Beneath a quadcopter's frame, this cover closes the hollow arms and holds a 66 g slide-in battery through 2.3 g manoeuvres and 1 m falls. From the ground midway between rotors at (±56, ±63), nose toward −y: the frame meets it at z 21.5 with 4 mm bosses 19.5 and 39 mm inboard of each motor along 55° from x, and a 28 mm wide tongue dips to z 10.7 at the nose; the battery enters from the rear on rails 52.2 mm wide, z 15.9 to 17.1, with a 16 mm wide barb 1.6 mm above them, rear face at y 44.5; its 12 × 4.6 mm plug sits at y −39.5, z 8.6; camera screws are at (±11.8, −38.5), z 20.2, and video board screws at (±12.3, −28), z 21.8; 12 mm lenses show under the motors, each with a 3.4 mm wide fin that reaches 11.5 mm outward from the motor's axis; the canopy's screws, at (±19, −28) and (±19, 30), are driven up from below through this cover. All these screws are 1.7 × 5 mm, thread-forming, with 3.2 mm heads. Yearly need: 50,000.

The battery decides this shape. At 2.3 g it pulls with 0.066 × 9.81 × 2.3 = 1.5 N, shared by six ledges, each 14 mm long. They start 25 mm from the middle and so reach 1.1 mm under the rails. Ramps on the ledges and a mouth flared by 0.8 mm guide a pack offered askew.

A 1.2 mm roof at z = 17.3 takes the pack's push in a fall. A slot in it ends at y = 44.8, 0.3 mm behind the barb, and holds the pack in.

The material is PC-ABS, injection moulded, for those falls. Openings in the roof above the ledges let the core form their upper faces, so the tool needs no slide.

The plug drops into a slot with 0.3 mm of float, so it can follow the battery. Conical sockets centre the frame's bosses, and the screw heads sink into the arms' underside. Posts for camera and video board rise from inside.

The part in FreeCAD (millimetres):

```python
"""Lower shell."""

import math
import FreeCAD as App
import Part
from FreeCAD import Vector

MOTOR_X, MOTOR_Y = 56, 63
CORNERS = ((1, -1), (-1, -1), (-1, 1), (1, 1))  # front left, front right, rear right, rear left
ARM_ANGLE = 55
WALL, ARM_WALL, RIB = 1.2, 1.3, 1.0
DRAFT = 1
SEAM_GAP, PLAY = 0.1, 0.2
BELLY_Z, SKIRT_Z, ARM_BOTTOM_Z, SEAM_Z = 1, 14.5, 18.1, 21.5
DECK_Z = 29
WAIST_Z = DECK_Z - WALL / 2
SIDE_R = 600
HULL_BELLY = (25.4, 43.8, 10, 58)
HULL_WAIST = (26.3, 48.7, 13, 72)
BELLY_EDGE_R = 5
SHOULDER = (30.3, 38.3, 2.8, 2000)
SKIRT = (28.9, 37.6, 6, 2000)
SKIRT_EDGE_R = 1.4
SHOULDER_BLEND_R = 0.8
POD_D, ARM_LENGTH, ARM_TIP_W, ARM_ROOT_W, ARM_FLARE_R = 21, 61, 11.8, 14.2, 20
ARM_BOTTOM_R = 2.1
UNDERSIDE_DRAFT = 4
ROOT_BLEND_R = 1
OUTLET_Y, OUTLET_W, OUTLET_L = 3, 1.5, 12
WINDOW_W = 18
WINDOW_H = 16
CAMERA_Z = 21
TONGUE_W, TONGUE_Z, TONGUE_R, TONGUE_TOP_R, TONGUE_LEAN = 28, 10.7, 6, 1.2, 6
CHIN_Y = -39.5
LENS_Z = 17.3
LENS_D = 12
FIN_W = 3.4
FIN_REACH = 11.5
POD_FLOOR_Z = ARM_BOTTOM_Z + WALL
LENS_LEAD_IN = 0.4
BOSS_D, PILOT_D, CLEAR_D, COUNTERBORE_D, SOCKET_D, SOCKET_H = 4, 1.3, 2, 3.8, 6.2, 0.8
ARM_SCREW_XS = (-19.5, -39)
ARM_MIDDLE_X = sum(ARM_SCREW_XS) / 2
CANOPY_POSTS = [(x, y) for x in (-19, 19) for y in (-28, 30)]
VIDEO_Y = -28
VIDEO_Z = 21.8
VIDEO_SCREW_X = 12.3
SPRUE_HOLE_D = 5
EAR_T = 1.6
EAR_SCREW_X = 11.8
EAR_SCREW_Y = -38.5
ROOF_Z, LEDGE_X, LEDGE_YS, LEDGE_L, SKIRT_CORE_Y = 17.3, 25, (-23, 0, 23), 14, 15
BAY_FRONT_Y = -35
RAIL_X = 26.1
RAIL_Y = 30
LEDGE_RAMP_L = 2.5
LEDGE_RAMP_H = 0.6
SKIRT_FLARE = 0.8
LATCH_W = 18
BARB_Y = 44.5
BARB_L = 4.2
BARB_PLAY = 0.3
PLUG_Z = 8.6
PLUG_W = 12
PLUG_H = 4.6
PLUG_PITCH = 3.5
PLUG_PIN_L = 6
PLUG_BACK_Y = -43.4
PLUG_FLOAT = 0.3
ARMS = [
    App.Placement(Vector(sx * MOTOR_X, sy * MOTOR_Y, 0), App.Rotation(Vector(0, 0, 1), sy * (90 - sx * (90 - ARM_ANGLE)))).toMatrix()
    for sx, sy in CORNERS
]
FAR = 120


def slab(x0, x1, y0, y1, z0, z1):
    """A box between its faces."""
    return Part.makeBox(abs(x1 - x0), abs(y1 - y0), abs(z1 - z0), Vector(min(x0, x1), min(y0, y1), min(z0, z1)))


def prism(points, direction):
    """A polygon extruded along a vector."""
    return Part.Face(Part.makePolygon(points + points[:1])).extrude(direction)


def post(x, y, d, tip_z, root_z, draft=DRAFT):
    """An upright boss or core pin, d across at its tip and wider at its root."""
    height = abs(root_z - tip_z)
    base, direction = Vector(x, y, tip_z), Vector(0, 0, 1 if root_z > tip_z else -1)
    if not draft:
        return Part.makeCylinder(d / 2, height, base, direction)
    return Part.makeCone(d / 2, d / 2 + height * math.tan(math.radians(draft)), height, base, direction)


def pilot(x, y, floor_z, mouth_z, d=PILOT_D):
    """A cored hole for a thread-forming screw."""
    return post(x, y, d, floor_z, mouth_z, DRAFT / 2)


def rib(x0, x1, y0, y1, tip_z, root_z, draft=DRAFT / 2):
    """An upright rib or pocket with these edges at its tip, wider at its root."""
    sections = []
    for z, grow in ((root_z, abs(root_z - tip_z) * math.tan(math.radians(draft))), (tip_z, 0)):
        left, right = min(x0, x1) - grow, max(x0, x1) + grow
        front, rear = min(y0, y1) - grow, max(y0, y1) + grow
        corners = [Vector(left, front, z), Vector(right, front, z), Vector(right, rear, z), Vector(left, rear, z)]
        sections.append(Part.makePolygon(corners + corners[:1]))
    return Part.makeLoft(sections, True, True)


def edges_at(shape, z):
    """The edges that lie at height z."""
    return [edge for edge in shape.Edges if all(abs(v.Z - z) < 0.001 for v in edge.Vertexes)]


def creases(shape, first, second):
    """The edges along which the skins of two bodies meet, without those that lie in the seam."""
    box, skins = first.BoundBox, (first.Shells[0], second.Shells[0])
    found = []
    for edge in shape.Edges:
        middle = edge.valueAt(edge.getParameterByLength(edge.Length / 2))
        if not box.isInside(middle) or abs(middle.z - SEAM_Z) <= 0.01:
            continue
        if all(skin.distToShape(Part.Vertex(middle))[0] < 0.001 for skin in skins):
            found.append(edge)
    return found


def plan(outline, z, inset=0.0):
    """An oblong with bowed sides and ends and round corners, at height z."""
    half_w, half_l, corner_r, end_r = (size - inset for size in outline)
    side_r, x, y = SIDE_R - inset, half_w, half_l
    for _ in range(30):  # closes in on the centre of the corner's arc
        x = half_w - side_r + math.sqrt((side_r - corner_r) ** 2 - y**2)
        y = half_l - end_r + math.sqrt((end_r - corner_r) ** 2 - x**2)
    centre = Vector(x, y, 0)
    to_side = Vector(x - half_w + side_r, y, 0).normalize()
    to_end = Vector(x, y - half_l + end_r, 0).normalize()
    side = centre + to_side * corner_r
    middle = centre + (to_side + to_end).normalize() * corner_r
    end = centre + to_end * corner_r
    half = [(side.x, -side.y), (half_w, 0), (side.x, side.y), (middle.x, middle.y), (end.x, end.y), (0, half_l), (-end.x, end.y), (-middle.x, middle.y)]
    ring = [Vector(px, py, z) for px, py in half + [(-px, -py) for px, py in half] + half[:1]]
    return Part.Wire([Part.Arc(*ring[i : i + 3]).toShape() for i in range(0, 16, 2)])


def hull_outline(z):
    """The hull's outline at a height between belly and waist."""
    down = (WAIST_Z - z) / (WAIST_Z - BELLY_Z)
    share = 0.3 * down + 0.7 * down**3
    return tuple(high + (low - high) * share for low, high in zip(HULL_BELLY, HULL_WAIST))


def hull(inset=0.0):
    """Battery, chin, nose and tail as one body up to the waist; with an inset, the room in it, open at the top."""
    heights = [BELLY_Z + inset + (WAIST_Z - BELLY_Z - inset) * k / 3 for k in range(4)]
    part = Part.makeLoft([plan(hull_outline(z), z, inset) for z in heights], True, False, False, 8)
    return part.makeFillet(BELLY_EDGE_R - inset, edges_at(part, heights[0]))


def shoulder_bottom(inset=0.0):
    """The shoulders below the seam, which skirt the battery."""
    part = Part.makeLoft([plan(SKIRT, SKIRT_Z, inset), plan(SHOULDER, SEAM_Z, inset)], True, True)
    if not inset:
        part = part.makeFillet(SKIRT_EDGE_R, edges_at(part, SKIRT_Z))
    return part


def arm_plan(inset, depth=0.0):
    """An arm that flares into its pod, at a depth below the seam."""
    shrink = depth * math.tan(math.radians(UNDERSIDE_DRAFT))
    pod_r, flare_r = POD_D / 2 - inset - shrink, ARM_FLARE_R + inset + shrink
    length = ARM_LENGTH - shrink
    slope = math.atan2((ARM_ROOT_W - ARM_TIP_W) / 2, ARM_LENGTH)
    normal, along = Vector(math.sin(slope), math.cos(slope), 0), Vector(-math.cos(slope), math.sin(slope), 0)
    flank = (ARM_TIP_W / 2 - inset) * math.cos(slope) - shrink  # from the pod's centre to the arm's side
    rise = flank + flare_r
    centre = normal * rise + along * math.sqrt((pod_r + flare_r) ** 2 - rise**2)
    to_pod = centre * (1 / (pod_r + flare_r))
    root = Vector(-length, (flank + length * math.sin(slope)) / math.cos(slope), 0)
    foot = centre - normal * flare_r
    middle = centre - (normal + to_pod).normalize() * flare_r
    neck = to_pod * pod_r
    root_2, foot_2, middle_2, neck_2 = (Vector(p.x, -p.y, 0) for p in (root, foot, middle, neck))
    wire = Part.Wire([
        Part.LineSegment(root_2, foot_2).toShape(),
        Part.Arc(foot_2, middle_2, neck_2).toShape(),
        Part.Arc(neck_2, Vector(pod_r, 0, 0), neck).toShape(),
        Part.Arc(neck, middle, foot).toShape(),
        Part.LineSegment(foot, root).toShape(),
        Part.LineSegment(root, root_2).toShape(),
    ])
    wire.translate(Vector(0, 0, SEAM_Z - depth))
    return wire


def flanks(edges):
    """The edges round an arm's top or bottom, without the one across its root."""
    return [edge for edge in edges if edge.CenterOfMass.x > 1 - ARM_LENGTH]


def arm_bottom(inset=0.0):
    """An arm below the seam."""
    depth = SEAM_Z - ARM_BOTTOM_Z - min(inset, WALL)
    part = Part.makeLoft([arm_plan(inset, depth), arm_plan(inset)], True, True)
    return part.makeFillet(max(ARM_BOTTOM_R - inset, 0.5), flanks(edges_at(part, SEAM_Z - depth)))


def tongue(grow=0.0):
    """The frame's tongue round the camera window, as seen from the front and drawn through the nose."""
    top, foot = TONGUE_W / 2 + grow, TONGUE_W / 2 + grow - (SEAM_Z - TONGUE_Z) * math.tan(math.radians(TONGUE_LEAN))
    outline = [(-foot, TONGUE_Z - grow), (foot, TONGUE_Z - grow), (top, SEAM_Z), (top + 3, SEAM_Z), (top + 3, SEAM_Z + 1), (-top - 3, SEAM_Z + 1), (-top - 3, SEAM_Z), (-top, SEAM_Z)]
    part = prism([Vector(x, CHIN_Y - 2, z) for x, z in outline], Vector(0, -12, 0))

    def lengthwise(shape):
        return [e for e in shape.Edges if abs(e.Vertexes[0].Y - e.Vertexes[-1].Y) > 1]

    part = part.makeFillet(TONGUE_R + grow, [e for e in lengthwise(part) if e.CenterOfMass.z < SEAM_Z - 1])
    top_edges = [e for e in lengthwise(part) if abs(e.CenterOfMass.z - SEAM_Z) < 0.01 and abs(e.CenterOfMass.x) < top + 1]
    return part.makeFillet(TONGUE_TOP_R - grow, top_edges)


def lens_window(grow=0.0):
    """The window under a pod, which narrows into the fin at the pod's tip."""
    radius, half_w, top = LENS_D / 2 + grow, FIN_W / 2 + grow, SEAM_Z + 1
    part = Part.makeCylinder(radius, top - LENS_Z, Vector(0, 0, LENS_Z))
    part = part.fuse(slab(0, FIN_REACH + grow, -half_w, half_w, LENS_Z, top)).removeSplitter()
    upright = [e for e in part.Edges if abs(e.Vertexes[0].Z - e.Vertexes[-1].Z) > 1]
    return part.makeFillet(4 - grow, [e for e in upright if LENS_D / 4 < e.CenterOfMass.x < radius])


def outlet(x, y):
    """A slot for the air in an arm's floor."""
    r, half, z = OUTLET_W / 2, (OUTLET_L - OUTLET_W) / 2, ARM_BOTTOM_Z
    a, b = Vector(x - half, y - r, z), Vector(x + half, y - r, z)
    c, d = Vector(x + half, y + r, z), Vector(x - half, y + r, z)
    wire = Part.Wire([
        Part.LineSegment(a, b).toShape(),
        Part.Arc(b, Vector(x + half + r, y, z), c).toShape(),
        Part.LineSegment(c, d).toShape(),
        Part.Arc(d, Vector(x - half - r, y, z), a).toShape(),
    ])
    return Part.Face(wire).extrude(Vector(0, 0, WALL))


def arm_lower_half(outside, room):
    """An arm of the lower shell, with sockets for the frame's bosses, the air's outlets and the opening for the lens."""
    seat = SEAM_Z - WALL
    part = outside.cut(room)
    for x in ARM_SCREW_XS:
        part = part.fuse(post(x, 0, SOCKET_D, SEAM_Z + SOCKET_H, POD_FLOOR_Z - 0.2))
        holes = [post(x, 0, BOSS_D + PLAY, SEAM_Z, SEAM_Z + SOCKET_H, 10), post(x, 0, CLEAR_D, seat, SEAM_Z, 0), post(x, 0, COUNTERBORE_D, seat, ARM_BOTTOM_Z)]
        for hole in holes:
            part = part.cut(hole)
    part = part.cut(lens_window(PLAY / 2))
    part = part.cut(post(0, 0, LENS_D, POD_FLOOR_Z - LENS_LEAD_IN - PLAY / 2, POD_FLOOR_Z + 0.1, 45))
    for y in (-OUTLET_Y, OUTLET_Y):
        part = part.cut(outlet(ARM_MIDDLE_X, y))
    return part.removeSplitter()


def ledge_windows():
    """The openings in the roof over the ledges, through which the core forms them and the ramps at their rear ends."""
    ledge_z, top, half = SKIRT_Z + WALL, ROOF_Z + WALL + 1, LEDGE_L / 2
    outline = [(-half, ledge_z), (half - LEDGE_RAMP_L, ledge_z), (half, ledge_z - LEDGE_RAMP_H), (half, top), (-half, top)]
    return [
        prism([Vector(side * (LEDGE_X - 0.4), y + dy, z) for dy, z in outline], Vector(side * (RAIL_X - LEDGE_X + 1.2), 0, 0))
        for side in (-1, 1)
        for y in LEDGE_YS
    ]


def battery_bay():
    """The room that the battery takes under the lower shell; its rails enter a flared mouth and pass over the ledges."""
    slot_x, flare_y, mouth_y = RAIL_X + PLAY, RAIL_Y + 1, SKIRT[1] - 1
    flank = [(slot_x, -flare_y), (slot_x, flare_y), (slot_x + SKIRT_FLARE, mouth_y), (slot_x + SKIRT_FLARE, FAR)]
    outline = flank + [(-x, y) for x, y in reversed(flank)]
    part = prism([Vector(x, y, SKIRT_Z - 1) for x, y in outline], Vector(0, 0, ROOF_Z - SKIRT_Z + 1))
    for side in (-1, 1):
        for y in LEDGE_YS:
            part = part.cut(slab(side * LEDGE_X, side * FAR, y - LEDGE_L / 2, y + LEDGE_L / 2, 0, FAR))
    return part.multiFuse([slab(-LEDGE_X, LEDGE_X, BAY_FRONT_Y, 0, SKIRT_Z - 1, ROOF_Z), rib(-40, 40, CHIN_Y, 60, SKIRT_Z, 0)]).removeSplitter()


def camera_boss(side):
    """A boss on the chin's step for an ear of the camera holder, joined to the wall behind it."""
    x, step_z, seat_z = side * EAR_SCREW_X, SKIRT_Z + WALL, CAMERA_Z - EAR_T / 2
    part = post(x, EAR_SCREW_Y, BOSS_D, seat_z, step_z - 0.2)
    part = part.fuse(rib(x - 1.6, x + 1.6, EAR_SCREW_Y, BAY_FRONT_Y - WALL / 2, ROOF_Z + WALL, step_z - 0.2)).removeSplitter()
    return part.cut(pilot(x, EAR_SCREW_Y, step_z, seat_z))


def plug_slot():
    """The slot in the chin's back wall that the plug drops into, the opening over its pins, and the camera holder's way in above it."""
    half, front, top = PLUG_W / 2 + PLUG_FLOAT, CHIN_Y - WALL - 0.3, ROOF_Z + WALL + 0.5
    part = rib(-half, half, front, CHIN_Y + PLUG_PIN_L + 1, PLUG_Z - PLUG_H / 2 - PLUG_FLOAT, top)
    return part.fuse(rib(-WINDOW_W / 2, WINDOW_W / 2, front, BAY_FRONT_Y + 0.3, CAMERA_Z - WINDOW_H / 2, top)).removeSplitter()


roof_top, chin_inside = ROOF_Z + WALL, CHIN_Y - WALL - SEAM_GAP
hull_skin, shoulder_skin = hull(), shoulder_bottom()
arm_skin, arm_room = arm_bottom(), arm_bottom(ARM_WALL)

chin_room = rib(-40, 40, -60, chin_inside, BELLY_Z, SEAM_Z + 1)
chin_room = chin_room.multiFuse([slab(-40, 40, -60, BAY_FRONT_Y - WALL, SKIRT_Z + WALL, SEAM_Z + 1), slab(-40, 40, -60, 60, roof_top, SEAM_Z + 1)])
chin_room = chin_room.removeSplitter().common(hull(WALL))

grooves = []
for side in (-1, 1):  # grooves that core the skirts where they are thickest
    grooves.append(rib(side * (RAIL_X + PLAY + RIB), side * 40, -SKIRT_CORE_Y, SKIRT_CORE_Y, SKIRT_Z + WALL, SEAM_Z))
    grooves.append(slab(side * RAIL_X, side * 40, -LEDGE_L / 2, LEDGE_L / 2, SKIRT_Z + WALL, SEAM_Z))
shoulder_room = slab(-40, 40, -60, 60, roof_top, SEAM_Z + 1).multiFuse(grooves).removeSplitter()
shoulder_room = shoulder_room.common(shoulder_bottom(WALL))

body = hull_skin.common(slab(-FAR, FAR, -FAR, FAR, 0, SEAM_Z))
body = body.fuse(shoulder_skin).removeSplitter()
body = body.makeFillet(SHOULDER_BLEND_R, creases(body, hull_skin, shoulder_skin))
rooms = [chin_room, shoulder_room, battery_bay()] + ledge_windows() + [tongue(SEAM_GAP)]
for room in rooms + [arm_room.transformed(place) for place in ARMS]:
    body = body.cut(room)
body = body.removeSplitter()

arm = arm_lower_half(arm_skin, arm_room)
shoulder_core = shoulder_bottom(WALL / 2)
arms = [arm.transformed(place).cut(shoulder_core) for place in ARMS]

hull_core = hull(WALL / 2)
plug_stops = [
    rib(x - RIB / 2, x + RIB / 2, -FAR / 2, PLUG_BACK_Y - SEAM_GAP, PLUG_Z + 1.5, BELLY_Z).common(hull_core)
    for x in (-PLUG_PITCH, PLUG_PITCH)
]

part = body.multiFuse(arms + plug_stops).removeSplitter()
part = part.makeFillet(ROOT_BLEND_R, [edge for place in ARMS for edge in creases(part, shoulder_skin, arm_skin.transformed(place))])
for side in (-1, 1):
    part = part.fuse(camera_boss(side))
    part = part.fuse(post(side * VIDEO_SCREW_X, VIDEO_Y, BOSS_D, VIDEO_Z, roof_top - 0.2))
    part = part.cut(pilot(side * VIDEO_SCREW_X, VIDEO_Y, ROOF_Z, VIDEO_Z))
openings = [post(x, y, COUNTERBORE_D + 0.4, ROOF_Z, roof_top, 0) for x, y in CANOPY_POSTS]
openings.append(slab(-LATCH_W / 2, LATCH_W / 2, BARB_Y - BARB_L - 0.6, BARB_Y + BARB_PLAY, ROOF_Z, roof_top))
openings += [plug_slot(), post(0, 0, SPRUE_HOLE_D, ROOF_Z, roof_top, 0)]
for opening in openings:
    part = part.cut(opening)

result = part.removeSplitter()
Part.show(result)
```
